Grease for a buried bearing enters through the skirt of a shaking steel bowl, and this part is the way through. The skirt is 7.94 mm thick with an outside radius of 533.4 mm, and has a 16 mm hole for the part. A lubricating nipple with an R1/8 taper thread, 5.5 mm long, goes in from outside; an R1/8 hose connector, 6 mm long, goes in from inside. Nothing but the nipple may stick out of the skirt. The hose connector is rated for 80 bar. The next such part sits 58 mm to one side, and a deck lies 48 mm above the hole's axis. Two per machine make 80 a year.

The skirt alone is too thin for two pipe threads end to end, so the thread needs a longer body behind it. I turn it from mild steel bar, which welds to the skirt.

A 15.8 mm spigot fills the hole and ends flush outside. Behind it the body grows to 22 mm, and its shoulder stops against the inside of the skirt. That face is hollow, so the flat shoulder touches at its edge first; the spigot is therefore 8.09 mm long, 0.15 mm more than the plate.

The total length of 26 mm gives nipple and connector 14.5 mm between their ends. One Rp1/8 thread runs right through, and it is tapped after welding so that heat can't distort it.

The wall is thinnest in the spigot, at 3.0 mm. That is thick for so small a bore, so the hoop stress peaks at the bore: at 80 bar it is 8 × (7.9² + 4.86²) / (7.9² − 4.86²) = 18 MPa.

CAD program (OpenSCAD, mm):

```openscad
// Grease boss. Flush with the skirt at z = 0, tapped Rp1/8 through

$fn = 96;

PLATE_5_16 = 7.94;
FIT_UP = 0.1;  // gap a side between the spigot and its hole
R_1_8 = [9.728, 0.907];
WALL_T = PLATE_5_16;
GREASE_SPIGOT = 16 - 2 * FIT_UP;
GREASE_BOSS_D = 22;
GREASE_BOSS_L = 26;
GREASE_SPIGOT_L = WALL_T + 0.15;

shoulder = -GREASE_SPIGOT_L;

rotate_extrude()
    polygon([
        [R_1_8[0] / 2, 0],
        [GREASE_SPIGOT / 2, 0],
        [GREASE_SPIGOT / 2, shoulder],
        [GREASE_BOSS_D / 2, shoulder],
        [GREASE_BOSS_D / 2, -GREASE_BOSS_L],
        [R_1_8[0] / 2, -GREASE_BOSS_L]
    ]);
```
